A switch box used in rain needs a seal between lid and body, to IP54.

- The lid's outline is 80 x 88 mm. Its underside has a groove from 1.0 to 2.7 mm in from that outline, 1.4 mm deep.
- At each corner the groove passes inside a screw that sits 5 mm from both edges, curving round it at radii of 2.8 and 4.5 mm.
- The box's wall, 2.5 mm wide and flat, closes the groove when the lid is screwed down solid.
- Squeeze between 15 and 30% of the free height.
- The seal must stay in the lid while the lid is held over the box for wiring, groove down.
- 50,000 a year.

The closed groove is 1.4 mm high, so a free height of 1.8 mm gives 0.4 / 1.8 = 22% squeeze. Rubber does not compress, it only moves. The band is therefore 1.1 mm wide in a 1.7 mm groove and fills about four fifths of the section.

EPDM stands rain and sunlight. I compression mould the ring to the groove's shape, corners included, and part the mould at half height so that no flash lies on a sealing face.

A band narrower than its groove would drop out of the lid. Twelve round pips, 2 mm across, sit along the four sides and are pinched by 0.3 mm in the groove. They start 0.6 mm above the sealing edge, so they stay inside the groove until the lid closes. Then the section through the middle of a pip is overfull, with 3.0 mm² of rubber in 2.4 mm² of groove: the rubber there meets the wall too, and the surplus moves along the groove, which has room on both sides of each pip. The edges that meet the wall are rounded by 0.4 mm, which leaves a narrow line with a higher pressure.

The part in CadQuery (millimetres):

```python
"""Lid gasket."""

import cadquery as cq

PLAY = 0.2
WIDTH = 80
DEPTH = 88
WALL = 2.5
SCREW_INSET = 5
LID_LIP = 1
GASKET_H = 1.8
COLUMN_R = 4.3
PIP_PITCH = 24  # of the pips that keep the gasket in its groove


def room(inset, height):
    """The housing's outline so far inside, passing within the corner columns."""
    r = COLUMN_R + inset - WALL
    columns = (
        cq.Workplane("XY")
        .rarray(WIDTH, DEPTH, 2, 2)
        .rect(2 * (SCREW_INSET + r), 2 * (SCREW_INSET + r))
        .extrude(height)
        .edges("|Z")
        .fillet(r)
    )
    return (
        cq.Workplane("XY")
        .rect(WIDTH - 2 * inset, DEPTH - 2 * inset)
        .extrude(height)
        .cut(columns)
    )


def seal_band(outer, inner, height):
    """The gasket: it lies on the wall and passes inside the screws, which clamp through solid plastic."""
    return room(outer, height).cut(room(inner, height))


middle = (LID_LIP + WALL + PLAY) / 2
pips = [at for i in (-1, 1) for k in (-1, 0, 1)
        for at in ((i * (WIDTH / 2 - middle), k * PIP_PITCH), (k * PIP_PITCH, i * (DEPTH / 2 - middle)))]

gasket = seal_band(middle - 0.55, middle + 0.55, GASKET_H).faces("<Z").edges().fillet(0.4)
gasket = gasket.union(
    cq.Workplane("XY", origin=(0, 0, GASKET_H / 3))
    .pushPoints(pips)
    .circle(2 / 2)
    .extrude(GASKET_H - GASKET_H / 3)
)

result = gasket
```
